Under a survey vehicle's flooded nose, a lid carries an emergency weight. A magnet holds the lid shut; when it lets go, the lid must swing clear.

Positions are from the hinge: ahead, to port, up.

- Hinge: a 4 mm pin in a fixed lug 8 mm wide. Aft of the pin the lug's underside is flat, 5 mm below the hinge. The lid opens at least 120°, and the lug stops it.
- Weight: 1.0 kg, with a flat base at 36, 0, 24.5.
- Magnet's armature: underside at 78, 0, 35.5, with a stem 7 mm across and 6 mm long, and a 12 mm washer screwed to the stem's end to carry the lid. It must rock to lie flat, on a sponge ring 16 mm across, pressed to 2.2 mm.
- Plunger: pushes down with 15 N at 65, 21, 27.5.
- Deck pin: 3.94 mm, lying crosswise at 15.1 ahead and 39.2 up, from 58 to 23 mm to port. It runs in a 4 mm guide in the nose, and locks the lid.
- The nose's skin above the lid is 31.5 up at 91 ahead, 20.5 at 63 and 14 at 26.
- Seawater; 12 a year.

The lid follows a double curve and meets four parts at different heights, so it is laser-sintered in PA12: no mould, no corrosion, and little weight.

Measured toward the hull's axis, the skin is 3 mm thick and lies 1 mm off the nose; square to the slope at its front edge that is 2.5 and 0.8 mm. From it rise a 25 mm pad under the weight, a 20 mm boss under the sponge ring and a 6 mm anvil under the plunger. The stem's hole is 7.7 mm, so the armature can tilt.

The locking pin lies high above the skin, so a horn reaches up to it. The horn is an arc of 42 mm radius about the hinge and leaves the nose through a slot of its own size. Weight and plunger load the pin with (9.9 × 36 + 15 × 65)/42 = 32 N. Sintered holes stray by tenths in size and place, and the pin has only 0.06 mm of play. So the horn's hole, drawn at its finished size, is sintered at 3 mm, then drilled to 3.8 mm and reamed to 4 mm in line with the pin's guide in the nose, with the lid pressed home.

The knuckle is 22 mm wide with a 9 mm slot for the lug. The slot's floor meets the lug at 125° and is the stop.

The part in FreeCAD (millimetres):

```python
"""Hatch. Its origin is the hinge."""

import FreeCAD as App
import Part
from FreeCAD import Vector
from math import cos, radians, sin

X, Y, Z = Vector(1, 0, 0), Vector(0, 1, 0), Vector(0, 0, 1)


def polar(radius, angle):
    return radius * cos(radians(angle)), radius * sin(radians(angle))


HULL_R = 100
NOSE_SEAM = 225
WIDE_WASHER = (4.3, 12, 1)
CAP_SEAM = 21
CAP_R = 65.5
NOSE_LINE = [(CAP_SEAM, CAP_R), (40, 79), (68, 90), (105, 96.5), (160, 99.5), (NOSE_SEAM, HULL_R)]  # station (distance aft of the nose's front face), radius about the hull's axis
HINGE_AT, HINGE_DROP, HINGE_PIN, KNUCKLE_R, KNUCKLE_WIDTH, LUG_R = 131, 110.5, 4, 10, 22, 5
HOOK_THICK = 8
HATCH_FROM, HATCH_TO, HATCH_WIDTH, HATCH_THICK, HATCH_GAP, HATCH_OPEN = 35, 130, 62, 3, 1, 125
WEIGHT_AT = 95
WEIGHT_D = 50
WEIGHT_DROP = 86
HORN_R, HORN_WIDTH, HORN_Y, HORN_THICK, HORN_ARC = 42, 12, 33, 6, (10, 78)  # about the hinge, from straight ahead
DECK_PIN = polar(HORN_R, 69)  # x and z, from the hinge
DECK_PIN_BORE = 4
MAGNET_AT = 53
MAGNET_D = 25
MAGNET_DROP = 70
ARMATURE_THICK = 5
ARMATURE_STEM = (7, 6)
ARMATURE_FLOAT = 0.4
ARMATURE_PAD, PAD_SQUEEZE = (7.5, 16, 3), 0.8
PLUNGER_AT = 66
PLUNGER_Y = 21
PLUNGER_DROP = 82
PLUNGER = (8, 20)
PLUNGER_PROUD = 1
ANVIL_R = 3


def spindle(grow):
    """The nose's fairing, grown, about the hull's axis."""
    points = [Vector(HINGE_AT - s, r + grow, HINGE_DROP) for s, r in NOSE_LINE]
    curve = Part.BSplineCurve()
    curve.interpolate(Points=points, InitialTangent=Vector(-1, 0.9, 0), FinalTangent=Vector(-1, 0, 0))
    ends = Part.makePolygon([points[-1], Vector(points[-1].x, 0, HINGE_DROP), Vector(points[0].x, 0, HINGE_DROP), points[0]])
    section = Part.Face(Part.Wire([curve.toShape(), *ends.Edges]))
    return section.revolve(Vector(0, 0, HINGE_DROP), X, 360)


def hatch_horn():
    """An arc about the hinge, so that it leaves the nose through a slot of its own size."""
    start, end = HORN_ARC
    section = Part.makePlane(HORN_WIDTH, HORN_THICK, Vector(HORN_R - HORN_WIDTH / 2, HORN_Y - HORN_THICK / 2, 0))
    section.rotate(Vector(), Y, -end)
    return section.revolve(Vector(), Y, end - start)


def slot(x, y, length, width):
    """A face with round ends, along x, about its centre."""
    r = width / 2
    left, right = x - length / 2 + r, x + length / 2 - r
    a, b, c, d = Vector(left, y - r, 0), Vector(right, y - r, 0), Vector(right, y + r, 0), Vector(left, y + r, 0)
    edges = [
        Part.LineSegment(a, b),
        Part.Arc(b, Vector(right + r, y, 0), c),
        Part.LineSegment(c, d),
        Part.Arc(d, Vector(left - r, y, 0), a),
    ]
    return Part.Face(Part.Wire([edge.toShape() for edge in edges]))


skin = spindle(HATCH_GAP + HATCH_THICK)
horn = hatch_horn()
armature_z = HINGE_DROP - MAGNET_DROP - ARMATURE_THICK

nose = spindle(HATCH_GAP)
# pad under the weight
nose = nose.cut(Part.makeCylinder(WEIGHT_D / 4, 30, Vector(HINGE_AT - WEIGHT_AT, 0, HINGE_DROP - WEIGHT_DROP - 30)))
# boss under the armature's pad
nose = nose.cut(Part.makeCylinder(ARMATURE_PAD[1] / 2 + 2, 30, Vector(HINGE_AT - MAGNET_AT, 0, armature_z + PAD_SQUEEZE - ARMATURE_PAD[2] - 30)))
# anvil under the plunger
nose = nose.cut(Part.makeCylinder(ANVIL_R, 30, Vector(HINGE_AT - PLUNGER_AT, PLUNGER_Y, HINGE_DROP - PLUNGER_DROP - PLUNGER_PROUD - 30)))
nose = nose.cut(horn)

height = HULL_R / 2
hatch = Part.makeCylinder(HATCH_WIDTH / 2, height, Vector(HINGE_AT - HATCH_TO + HATCH_WIDTH / 2, 0, 0))
hatch = hatch.multiFuse([
    slot(HINGE_AT - (HATCH_FROM + WEIGHT_AT) / 2, 0, WEIGHT_AT - HATCH_FROM, MAGNET_D + 9).extrude(Z * height),
    # ear under the horn
    Part.makeCylinder(HORN_WIDTH + 2, height, Vector(HINGE_AT - WEIGHT_AT, HORN_Y - HORN_THICK, 0)),
    # and under the plunger
    slot(HINGE_AT - PLUNGER_AT - PLUNGER[0], PLUNGER_Y, 4 * PLUNGER[0], 1.5 * PLUNGER[0]).extrude(Z * height),
]).removeSplitter()
hatch = hatch.fuse(horn).removeSplitter()
hatch = hatch.common(skin)

y = -KNUCKLE_WIDTH / 2
x, z = polar(KNUCKLE_R, -55)
sides = Part.makePolygon([Vector(x, y, z), Vector(32, y, 12.5), Vector(32, y, 16), Vector(0, y, 16), Vector(0, y, KNUCKLE_R)])
barrel = Part.Arc(Vector(0, y, KNUCKLE_R), Vector(-KNUCKLE_R, y, 0), Vector(x, y, z))
knuckle = Part.Face(Part.Wire([*sides.Edges, barrel.toShape()])).extrude(Y * KNUCKLE_WIDTH)
hatch = hatch.fuse(knuckle).removeSplitter()
hatch = hatch.cut(nose)

# the slot's floor meets the fixed lug when the hatch hangs open
lug_slot = Part.makeBox(2 * KNUCKLE_R, HOOK_THICK + 1, 4 * KNUCKLE_R, Vector(LUG_R - 2 * KNUCKLE_R, -(HOOK_THICK + 1) / 2, -2 * KNUCKLE_R))
lug_slot.rotate(Vector(), Y, 90 - HATCH_OPEN)
hatch = hatch.cut(lug_slot)

# hinge pin
hatch = hatch.cut(Part.makeCylinder((HINGE_PIN + 0.4) / 2, KNUCKLE_WIDTH, Vector(0, -KNUCKLE_WIDTH / 2, 0), Y))

# armature's stem, counterbored from below for its washer
stem_at = Vector(HINGE_AT - MAGNET_AT, 0, armature_z - ARMATURE_STEM[1] + ARMATURE_FLOAT - 14)
hatch = hatch.cut(Part.makeCylinder((ARMATURE_STEM[0] + 0.7) / 2, 20, stem_at))
hatch = hatch.cut(Part.makeCylinder((WIDE_WASHER[1] + 1) / 2, 14, stem_at))

# deck pin, countersunk on the horn's outer face
pin_at = Vector(DECK_PIN[0], HORN_Y + HORN_THICK / 2, DECK_PIN[1])
pin_r, sink_r = DECK_PIN_BORE / 2, (DECK_PIN_BORE + 1) / 2
hatch = hatch.cut(Part.makeCylinder(pin_r, HORN_THICK, pin_at, -Y))
hatch = hatch.cut(Part.makeCone(sink_r, pin_r, sink_r - pin_r, pin_at, -Y))

result = hatch.removeSplitter()
Part.show(result)
```
